We need 50,000 magnet bodies a year for a 24 V holding brake. Each must carry the flux that pulls a 3 mm thick, 49.6 mm steel armature across 0.15 mm against 147 N of spring force. The ring coil on its bobbin measures 26.4 mm inside, 38 mm outside and 17.2 mm long. The body seats in a 50 mm bore against a flat wall, and a 13.8 mm shaft turns inside it. All fixings lie on a 44 mm circle. From one mounting screw as 0°, anticlockwise as seen from the wall side: three M2.5 mounting screws at 0°, 120° and 240°, driven from the pole side into the wall; three M2.5 screws that clamp 4 mm spacers to the pole face at 60°, 180° and 300°; six springs, 4 mm across and 12 mm long when the brake is closed, every 60° from 30°. Two 0.8 mm coil leads leave at -12°.

Flux runs up the inner pole, across the armature and back through the outer wall. The armature is the narrowest place: 2π × 13.1 × 3 = 247 mm² at the inner pole's edge. The body's 3.5 mm floor gives 288 mm² there and the inner pole 362 mm², so neither throttles it.

A soft iron compact, pressed with its ring window and sintered, avoids cutting a groove 17.5 mm deep. The window leaves 0.1 mm round the bobbin. The outside is 49.86 mm for the seat, and the 15 mm bore clears the shaft by 0.6 mm.

Spring pockets of 4.2 mm leave only 0.8 mm of wall on either side, so they are drilled after sintering, 11.85 mm deep. With the 0.15 mm gap that makes the springs' 12 mm. The pole face is ground flat, since the gap is measured from it. A slot 3 mm wide and 4 mm deep lets the leads out.

CAD program (FreeCAD, mm):

```python
"""Brake body."""

import math
import FreeCAD as App
import Part
from FreeCAD import Vector

RUN_OUT = 2
TAP_DRILL = {2: 1.6, 2.5: 2.05, 3: 2.5, 4: 3.3}
BRAKE_D = 50
BRAKE_BORE = 15
BRAKE_L = 21
BRAKE_PCD = 44
WINDOW_R, WINDOW_DEPTH, BRAKE_PLAY, BODY_CHAMFER, LAND = (13.1, 19.1), 17.5, 0.14, 0.7, 0.2
AIR_GAP = 0.15
SPRINGS = 6
SPRING_L = 12
SPRING_POCKET = 4.2
BRAKE_SCREW, BRAKE_HOLE, BRAKE_THREAD_L = 2.5, 2.7, 5.5
SPRING_ANGLE = 30
SPACER_ANGLE = 60
SLOT_ANGLE = -12
LEAD_SLOT_W = 3
LEAD_SLOT_DEPTH = 4


def lean(depth, angle):
    return depth * math.tan(math.radians(angle))


def on_pitch_circle(shape, count, start=0):
    """Copies of a shape, evenly spaced on the pitch circle."""
    first = shape.translated(Vector(BRAKE_PCD / 2, 0, 0))
    return [first.rotated(Vector(0, 0, 0), Vector(0, 0, 1), start + i * 360 / count) for i in range(count)]


def drill_point(d):
    """The height of the 140 degree cone under the core hole of a thread."""
    return lean(TAP_DRILL[d] / 2, 20)


def tapped_hole(d, thread, drilled):
    """A blind tapped hole that goes up from z = 0."""
    core = TAP_DRILL[d] / 2
    hole = Part.makeCylinder(d / 2, thread)
    return hole.multiFuse([
        Part.makeCylinder(core, drilled - thread, Vector(0, 0, thread)),
        Part.makeCone(core, 0, drill_point(d), Vector(0, 0, drilled)),
    ]).removeSplitter()


BRAKE_OUTSIDE_R = (BRAKE_D - BRAKE_PLAY) / 2


def brake_body_compact(stock=0):
    """As pressed, with stock on the pole faces at z = 0; the chamfers end in lands for the punch."""
    inner, outer = BRAKE_BORE / 2, BRAKE_OUTSIDE_R
    bottom = Vector(0, 0, -stock)
    shoulder = Vector(0, 0, BRAKE_L - BODY_CHAMFER)

    compact = Part.makeCylinder(outer, BRAKE_L - BODY_CHAMFER + stock, bottom)
    compact = compact.fuse(Part.makeCone(outer - LAND, outer - LAND - BODY_CHAMFER, BODY_CHAMFER, shoulder))
    compact = compact.cut(Part.makeCylinder(inner, BRAKE_L + stock, bottom))
    compact = compact.cut(Part.makeCone(inner + LAND, inner + LAND + BODY_CHAMFER, BODY_CHAMFER, shoulder))

    window = Part.makeCylinder(WINDOW_R[1], WINDOW_DEPTH + stock, bottom)
    window = window.cut(Part.makeCylinder(WINDOW_R[0], WINDOW_DEPTH + stock, bottom))
    compact = compact.cut(window)

    hole = Part.makeCylinder(BRAKE_HOLE / 2, BRAKE_L + stock + 2, Vector(0, 0, -stock - 1))
    for tool in on_pitch_circle(hole, 3):
        compact = compact.cut(tool)
    return compact.removeSplitter()


body = brake_body_compact()

spring_pocket = Part.makeCylinder(SPRING_POCKET / 2, SPRING_L - AIR_GAP)
spacer_hole = tapped_hole(BRAKE_SCREW, BRAKE_THREAD_L, BRAKE_THREAD_L + RUN_OUT)
lead_slot = Part.makeBox(BRAKE_D / 5, LEAD_SLOT_W, LEAD_SLOT_DEPTH, Vector(-BRAKE_D / 10, -LEAD_SLOT_W / 2, 0))

tools = on_pitch_circle(spring_pocket, SPRINGS, SPRING_ANGLE)
tools += on_pitch_circle(spacer_hole, 3, SPACER_ANGLE)
tools += on_pitch_circle(lead_slot, 1, SLOT_ANGLE)
for tool in tools:
    body = body.cut(tool)

result = body.removeSplitter()
Part.show(result)
```
